- Cross member under the front deck of an unmanned vehicle. It ties two posts together and holds the side panels and deck edges apart.
- Datum: the vehicle's middle plane.
- Posts: 20 × 20, their tops tapped M5, centred 147 each side. The member rests on them and is screwed down from above.
- At each end a 2 mm deck bracket and then the side panel are clamped by one M5 screw along the member's axis. The brackets' inner faces are 376 from the middle.
- Room: the deck's underside is 42 above the post tops.
- Load: a person leans on the deck's edge, 200 N down at one end.
- Wet, with some road dirt.
- One per vehicle, 30 a year.

A 20 × 20 mm T-slot profile in 6063-T6 matches the posts and gives a screw core at each end, so the beam needs only sawing, drilling and tapping. It is cut to 752 mm, the distance between the brackets.

The worst bending is at the post: 200 N × 229 mm = 46 N m. With a section modulus of about 710 mm³ at the screw hole there, that gives 65 MPa, which this alloy carries.

Both ends are tapped M5, 18 mm deep, for the bracket and panel screws. Holes of 5.5 mm go right through at 147 mm each side of the middle for the screws into the posts. They run down the middle of the slots, where they remove little of the section that bends. A second pair, at 280 mm each side, comes from the hole pattern shared with the vehicle's other beams; nothing is fastened there on this one, so it can be left undrilled. The bar is left bare, as this alloy stands the wet.

The model, in OpenSCAD:

```openscad
// Top beam. z runs along it from one end, so the vehicle's middle plane lies at z = 376; y is upright.

$fn = 96;
eps = 0.01;

SIDES = [-1, 1];
SKIN = 2;
HALF_W = 380;
BAR = 20;
BAR_CORE = 4.2;
BAR_TAP = 18;
POST_Y = 147;
UPPER_POST_Y = 280;
CLEAR_M5 = 5.5;  // clearance hole

BAR_SIDE = [
    [10, -9], [10, -3.1], [8.2, -3.1], [8.2, -5.5], [6.6, -5.5], [3.9, -2.8],
    [3.9, 2.8], [6.6, 5.5], [8.2, 5.5], [8.2, 3.1], [10, 3.1], [10, 9]
];
BAR_SECTION = [
    for (r = [[1, 0], [0, 1], [-1, 0], [0, -1]])
        for (p = BAR_SIDE)
            [p[0] * r[0] - p[1] * r[1], p[0] * r[1] + p[1] * r[0]]
];
TOP_BEAM_L = 2 * (HALF_W - 2 * SKIN);
beam_holes = [for (side = SIDES, y = [POST_Y, UPPER_POST_Y]) TOP_BEAM_L / 2 + side * y];


// A length of bar with cross holes along y and both ends tapped M5.
module bar(length, holes) {
    difference() {
        linear_extrude(length)
            difference() {
                polygon(BAR_SECTION);
                circle(d = BAR_CORE);
            }

        for (z = holes)
            translate([0, 0, z])
                rotate([90, 0, 0])
                    cylinder(d = CLEAR_M5, h = BAR + 2 * eps, center = true);

        for (z = [-eps, length - BAR_TAP])
            translate([0, 0, z])
                cylinder(d = 5, h = BAR_TAP + eps);
    }
}


bar(TOP_BEAM_L, beam_holes);
```
